Between a drill's motor housing and its gear case sits this cover, which carries three shafts, lets out the cooling air and takes 200 N of feed. With its rear face and the motor axis as datum, in mm: the armature's 19 x 6 ball bearing lies from 1 behind to 5 in front, pulled forward with 50 N; the spindle, 20 up, has a 12 x 8 bush starting 11.5 forward and pushes on an 11.8 x 1 pad at 8; the countershaft's 9 x 8 bush starts 5.3 forward, 1.4 up and 15.9 right. The housing's mouth is open 42.8 up, 30.8 down and 31.3 to each side, with an 8 wide rib from each top screw out into its wall. The case meets the cover 7.5 forward on two 3 mm dowels (17.5 up, 29.5 right; 29 down, 8 left), three 4.2 screws pass (25.6 up, 24 each side; 35 down), a 4 fork pin starts 8.5 forward, 3 up, 17 left, a 54 fan turns behind, no air opening may exceed 4; 100,000 yearly.

Gear forces, heat and closely placed bores ask for metal. Die-cast aluminium A380 gives the bosses and the fan's chamber in one shot; the joint face is then milled, and bearing, bush and dowel seats are bored in one set-up so that their centres agree.

The ball bearing enters from behind against a shoulder with a 13 mm hole, which takes the armature's forward pull. Behind the spindle's pad 2.7 mm of metal remains. At 200 N it shears with 200 / (π × 12 × 2.7) = 2 MPa; bending of the thinner web around it is to be tested.

A web of 2.2 mm separates the fan's chamber from the grease. Air leaves through four slots in the rim, two on each side, under 3.7 mm wide at the surface. They stop short of the bosses behind them. A 2 mm spigot centres the cover in the housing.

The part in build123d (millimetres):

```python
"""Gear cover.

The origin is on the motor axis, in the rim's rear face, which rests on the housing; the spigot reaches 2 behind it. x points down, y to the left, z forward.
"""

import math
from build123d import *

ADD = Mode.ADD
CUT = Mode.SUBTRACT
MOUTH = (0, -45.5, 33.5, 34, -3, 2.8, 2.4)
SEAT_D = 19
SEAT_W = 6
FRONT_SEAT = -1
JOINT = 7.5
JOINT_ROW = (JOINT, -45.35, 33.35, 33.85, -3, 2.8, 2.4)
LUG_X = 35
LUG_R = 6
TOP_SCREWS = [(-25.6, 24), (-25.6, -24)]
CORNERS = [Pos(x, y) * Rot(0, 0, math.copysign(135, y)) * Pos(7.5, 0) for x, y in TOP_SCREWS]  # the middle of a rib, 15 long, from each of these screws out into the wall
CASE_SCREWS = [*TOP_SCREWS, (LUG_X, 0)]
DOWELS, DOWEL_D, DOWEL_L = [(-17.5, -29.5), (29, 8)], 3, 10  # they line up the bushes of cover and case
AIR_SLOTS, AIR_SLOT_W, AIR_SLOT_Z = [(-39, -22.5), (-12.5, 25)], 3.4, 3.3  # from x to x
MOTOR_PINION, INPUT_WHEEL = (0.5, 9, 0.35, 20, 25, 0.05), (0.5, 49, -0.35, 20, -25, 0.05)
LOW_PINION, LOW_WHEEL = (1, 9, 0.2, 25, 0, 0.05), (1, 40, -0.2, 25, 0, 0.1)


def pitch_d(gear):
    return gear[0] * gear[1] / math.cos(math.radians(gear[4]))


SPINDLE_X = -20
FIRST_CENTRES, SECOND_CENTRES = ((pitch_d(a) + pitch_d(b)) / 2 for a, b in ((MOTOR_PINION, INPUT_WHEEL), (LOW_PINION, LOW_WHEEL)))
COUNTER_X = (FIRST_CENTRES**2 + SPINDLE_X**2 - SECOND_CENTRES**2) / (2 * SPINDLE_X)
COUNTER_Y = -math.sqrt(FIRST_CENTRES**2 - COUNTER_X**2)
SPINDLE_BUSH = (8, 12, 8)
REAR_BUSH = (5, 9, 8)
SPINDLE_BUSH_Z = 11.5
REAR_BUSH_Z = 5.3
PAD_Z = 8
PRESS = 0.03
GUIDE_AT = (-3, 17)
GUIDE_D = 4
GUIDE_Z = 8.5


def oval(z, top, bottom, half, widest, full_top, full_bottom):
    """The outline that one row describes."""
    points = []
    for k in range(24):
        c, s = math.sin(k * math.pi / 12), -math.cos(k * math.pi / 12)
        n, reach = (full_bottom, bottom - widest) if c > 0 else (full_top, widest - top)
        r = (abs(c) ** n + abs(s) ** n) ** (-1 / n)
        points.append((widest + reach * r * c, half * r * s, z))
    return Wire(Edge.make_spline(points, periodic=True, parameters=list(range(25))))


def even(rows, count):
    """Rows at even steps, on curves that pass through the given ones and never overshoot them."""
    steps = [math.dist(a[:4], b[:4]) for a, b in zip(rows, rows[1:])]
    rates = [[(v - u) / h for u, v in zip(a, b)] for a, b, h in zip(rows, rows[1:], steps)]
    slopes = [rates[0], *([2 * p * q / (p + q) if p * q > 0 else 0 for p, q in zip(a, b)] for a, b in zip(rates, rates[1:])), rates[-1]]
    for i in range(count):
        s, k = i * sum(steps) / (count - 1), 0
        while k < len(steps) - 1 and s > steps[k]:
            s, k = s - steps[k], k + 1
        t, h = s / steps[k], steps[k]
        yield [(1 + 2 * t) * (1 - t) ** 2 * a + t * (1 - t) ** 2 * h * p + t * t * (3 - 2 * t) * b + t * t * (t - 1) * h * q
               for a, b, p, q in zip(rows[k], rows[k + 1], slopes[k], slopes[k + 1])]


def lofted(rows, count=0):
    return Solid.make_loft([oval(*row) for row in (even(rows, count) if count else rows)], ruled=len(rows) == 2)


def inset(row, by, z=None):
    return (row[0] if z is None else z, row[1] + by, row[2] - by, row[3] - by, *row[4:])


def peg(d, z0, z1, draft=0, mode=ADD):
    """A round feature, d across at z0, that narrows by the draft toward z1."""
    end = d - 2 * abs(z1 - z0) * math.tan(math.radians(draft))
    axis = Plane((0, 0, z0), x_dir=(1, 0, 0), z_dir=(0, 0, z1 - z0))
    add(Solid.make_cone(d / 2, end / 2, abs(z1 - z0), axis) if draft else Solid.make_cylinder(d / 2, abs(z1 - z0), axis), mode=mode)


def bar(w, l, z0, z1, draft=0, mode=ADD):
    """A rectangular feature, w by l at z0, that narrows by the draft toward z1."""
    lean = abs(z1 - z0) * math.tan(math.radians(draft))
    base = Plane((0, 0, z0), x_dir=(0, 1, 0) if z1 > z0 else (0, -1, 0), z_dir=(1, 0, 0))
    add(base * Pos(-l / 2, 0, -w / 2) * Solid.make_wedge(l, abs(z1 - z0), w, lean, lean, l - lean, w - lean), mode=mode)


def lug(z0, z1, draft=0):
    """The lobe along the underside that takes the bottom screw."""
    with BuildPart() as part:
        for z in (z0, z1):
            less = z * math.tan(math.radians(draft))
            flank = [(LUG_X + x - less, y - less) for x, y in ((-7, 17), (-2.3, 9), (1, 6.4), (4.5, 4.2))]
            with BuildSketch(Plane.XY.offset(z)):
                with BuildLine():
                    curve = Spline(*flank, (LUG_X + LUG_R - less, 0), *((x, -y) for x, y in flank[::-1]), tangents=[(1, -1), (-1, -1)])
                    Polyline(curve @ 1, (LUG_X - 12, 0), curve @ 0)
                make_face()
        loft()
    return part.part


def side_slot(x0, x1, z, width, y0):
    """A round-ended slot that opens to the left side from y0 outward."""
    with BuildPart() as slot:
        with BuildSketch(Plane.XZ.offset(-y0)):
            with Locations(((x0 + x1) / 2, z)):
                SlotOverall(x1 - x0, width - 0.3)
        with BuildSketch(Plane.XZ.offset(-40)):
            with Locations(((x0 + x1) / 2, z)):
                SlotOverall(x1 - x0 + 0.7, width + 0.4)
        loft()
    return slot.part


def gear_cover_outside():
    """The cover's outside with spigot and bosses, still solid: chamber, holes, slots and seats are cut afterwards."""
    with BuildPart() as cover:
        add(lofted([inset(MOUTH, 3, -2), inset(MOUTH, 2.8)]))  # spigot for the housing
        with Locations(CORNERS):
            bar(20, 8.8, 0, -3, -2, CUT)  # clears the housing's ribs
        add(lofted([MOUTH, JOINT_ROW]))
        add(lug(0, JOINT, 0.65))
        with Locations((SPINDLE_X, 0)):  # bosses
            peg(SPINDLE_BUSH[1] + 5.6, JOINT - 1, SPINDLE_BUSH_Z + SPINDLE_BUSH[2], 1.5)
        with Locations((COUNTER_X, COUNTER_Y)):
            peg(REAR_BUSH[1] + 5, JOINT - 1, REAR_BUSH_Z + REAR_BUSH[2], 2)
        with Locations(GUIDE_AT):
            peg(GUIDE_D + 5, JOINT - 1, JOINT + 7, 2)
    return cover.part


def gear_cover_core():
    """The fan's chamber"""
    with BuildPart() as core:
        add(lofted([inset(MOUTH, 4.3, -3), inset(MOUTH, 4.7, JOINT - 2.2)]))
        peg(SEAT_D + 5, FRONT_SEAT, JOINT, -2, CUT)
        with Locations((COUNTER_X, COUNTER_Y)):
            peg(REAR_BUSH[1] + 4.4, REAR_BUSH_Z - 2.6, JOINT, -3, CUT)
        with Locations(TOP_SCREWS):
            peg(8, 0, JOINT, -2, CUT)
        with Locations(CORNERS):
            bar(15, 7, 0, JOINT, -2, CUT)
        with Locations(DOWELS):
            peg(DOWEL_D + 3.6, 0.5, JOINT, -3, CUT)
        with Locations(CASE_SCREWS):
            peg(4.9, -3, JOINT + 1, 1)
    return core.part


def air_slots():
    """The slots in the rim's left side; they stop short of the bosses behind them."""
    with BuildPart() as slots:
        for x0, x1 in AIR_SLOTS:
            add(side_slot(x0, x1, AIR_SLOT_Z, AIR_SLOT_W, 13))
        with Locations(TOP_SCREWS[0]):
            peg(9, 0, JOINT, mode=CUT)
            with Locations((0, -5)):
                bar(9, 10, 0, JOINT, mode=CUT)
        with Locations((COUNTER_X, 0)):
            bar(21, 50, 0, JOINT, mode=CUT)
    return slots.part


COVER_SEATS = [(0, 0, SEAT_D, FRONT_SEAT, FRONT_SEAT + SEAT_W), (0, 0, 13, JOINT, FRONT_SEAT), (SPINDLE_X, 0, SPINDLE_BUSH[1], SPINDLE_BUSH_Z + SPINDLE_BUSH[2], PAD_Z),
               (COUNTER_X, COUNTER_Y, REAR_BUSH[1], REAR_BUSH_Z + REAR_BUSH[2], REAR_BUSH_Z - 0.6), (*GUIDE_AT, GUIDE_D + PRESS, JOINT + 7, GUIDE_Z - 1),
               *((*at, DOWEL_D - PRESS, JOINT, JOINT - DOWEL_L / 2 - 0.6) for at in DOWELS)]


def bore(seats):
    for x, y, d, mouth, floor in seats:
        with Locations((x, y)):
            peg(d, mouth, floor, mode=CUT)


with BuildPart() as cover:
    add(gear_cover_outside())
    add(gear_cover_core(), mode=CUT)
    add([air_slots(), air_slots().mirror(Plane.XZ)], mode=CUT)
    bore(COVER_SEATS)

result = cover.part
```
